A palm-sized toy rests its heels on two free wheels, and this is that wheel. It only follows; nothing drives it.

The axle is a plain steel pin of 1.5 mm, fixed 8.5 mm above the floor. The heel's two bearing faces stand 5.3 mm apart along it, each on a round boss of about 3.7 mm. The wheel shows at the back of the heel, and its outer face should look closed and smooth. On one heel the outer face points left, on the other right.

It carries up to 0.6 N, rather more than the toy's whole weight of 0.43 N, on smooth tables and floors, and must survive falls from a table. The pivot gets a little grease. Make 400,000 a year.

An axle 8.5 mm up fixes the diameter at 17 mm. The load is tiny, so looks and even walls decide the rest. Moulded ABS matches the armour and takes knocks.

The wheel is 4.8 mm wide, which leaves 0.25 mm at each bearing face. A solid disc of that width would sink and cool slowly. I dish it from the inner side instead: a 1 mm web forms the closed outer face, with a rim about 1 mm thick and a hub 3.7 mm across. The hub runs the full width, so the wheel bears on 4.6 mm of pin, all but the lead-in, and does not wobble much.

The bore is 1.7 mm, 0.2 mm over the pin, with a small lead-in. The tread narrows by 0.16 mm in diameter toward the outer face, which lets it leave the mould, and its edges are rounded. The wheel is round about its axle, so turning it over serves the other heel.

CAD program (OpenSCAD, mm):

```openscad
// Rear wheel. Flat outside, dished inside.
//
// The axle lies on the x axis, with the inner face at x = 0 and the outer face at x = 4.8.
// REAR_WHEEL_X gives the places of these faces from the toy's middle; only their distance is used here.

$fn = 96;

THIN_WALL = 1;
PLAY = 0.2;
BOSS_D = 3.7;
AXLE_D = 1.5;
REAR_WHEEL_D = 17;
REAR_WHEEL_X = [14.6, 19.4];
eps = 0.01;

r = REAR_WHEEL_D / 2;
width = REAR_WHEEL_X[1] - REAR_WHEEL_X[0];
hub = BOSS_D / 2;
web = width - THIN_WALL;
rim = r - THIN_WALL;

// Corners as [x, distance from the axle, corner radius]
section = [
    [0, 0, 0],
    [0, hub, 0],
    [web, hub + 0.05, 0.4],
    [web, rim - 0.07, 0.4],
    [0, rim, 0],
    [0, r, 0.3],
    [width, r - 0.08, 0.6],
    [width, 0, 0]
];

function xy(c) = [c[0], c[1]];
function unit(v) = v / norm(v);

// The points of an arc of radius r in the corner p, between the directions u and v
function corner_arc(p, u, v, r, steps = 16) =
    let (
        half = acos(u * v) / 2,
        centre = p + unit(u + v) * r / sin(half),
        from = p + u * r / tan(half) - centre,
        start = atan2(from[1], from[0]),
        sweep = -sign(cross(u, v)) * (180 - 2 * half)
    )
    [for (i = [0 : steps])
        let (a = start + sweep * i / steps)
        centre + r * [cos(a), sin(a)]];

// An outline of lines and corner arcs
function outline(corners) =
    let (n = len(corners))
    [for (k = [0 : n - 1])
        let (
            p = xy(corners[k]),
            u = unit(xy(corners[(k + n - 1) % n]) - p),
            v = unit(xy(corners[(k + 1) % n]) - p),
            radius = corners[k][2]
        )
        each (radius > 0 ? corner_arc(p, u, v, radius) : [p])];

// A hole along z from its mouth at z = 0; lead chamfers the mouth.
module bore(length, d, lead) {
    translate([0, 0, -eps])
        cylinder(h = length + 2 * eps, d = d);
    translate([0, 0, -eps])
        cylinder(h = 2 * lead + eps, r1 = d / 2 + lead + eps, r2 = d / 2 - lead);
}

module wheel() {
    rotate([0, 90, 0])
        difference() {
            rotate_extrude()
                polygon([for (p = outline(section)) [p[1], p[0]]]);
            bore(width, AXLE_D + PLAY, lead = 0.2);
        }
}

wheel();
```
